The cuff of our prosthetic hand is hard plastic, and the wearer pulls against it all day. Please design something soft to go between cuff and forearm.

The cuff covers the top and sides of the arm. Its inside is a cone about the forearm's axis: 24.5 mm radius at the wrist axis (the datum), growing rearward by 7° a side. The front 15 mm belong to the wrist hinge. At the rear, a notch in the top edge begins 112 mm behind the datum. Strap slots pierce both sides, 42 and 94 mm behind the datum, with their upper edges 0.5 mm below the axis. They must stay open.

The forearm needs at least 68 mm across at 105 mm behind the wrist. The surface lies against the skin or a thin sleeve, gets sweaty, and will be replaced. We need 200 a year.

A cone unrolls flat, so the pad can be cut from sheet with no mould. I use 3 mm self-adhesive foam of a skin-contact grade, laid into the cuff and peeled out when worn.

The thickness comes from the arm. At 105 mm behind the wrist the cuff's radius is 24.5 + 105 × tan 7° = 37.4 mm. With 3 mm of foam, 68.7 mm remains across, just over the 68 mm asked.

The pad runs from 20 to 106 mm behind the wrist axis, clear of the hinge in front and 6 mm short of the notch at the rear. It covers 160° of the bore, 80° to each side of the top. At the front slot its edge then lies about 5 mm above the axis, so the strap passes freely.

Unrolled on its glued face, the blank is about 75 mm wide in front and 105 mm at the rear, with curved ends.

The model, in build123d:

```python
"""Forearm pad. Foam that lines the gauntlet's bore."""

import math
from build123d import *

EAR_INSIDE = 24.5
BORE, BORE_TAPER = EAR_INSIDE, 7  # inside radius at the wrist axis, and its flare in degrees
FOAM = 3
FOREARM_PAD, FOREARM_PAD_ARC = (-20, -106), 160  # its ends in y, and the arc that it lines


def bore(y):
    """The gauntlet's inside radius."""
    return BORE - y * math.tan(math.radians(BORE_TAPER))


flare = math.radians(BORE_TAPER)
inward = Vector(0, -math.sin(flare), -math.cos(flare)) * FOAM
front, rear = (Vector(0, y, bore(y)) for y in FOREARM_PAD)
with BuildPart() as pad:
    section = Face(Wire.make_polygon([front, rear, rear + inward, front + inward]))
    revolve(section.rotate(Axis.Y, -FOREARM_PAD_ARC / 2), Axis.Y, FOREARM_PAD_ARC)

result = pad.part
```
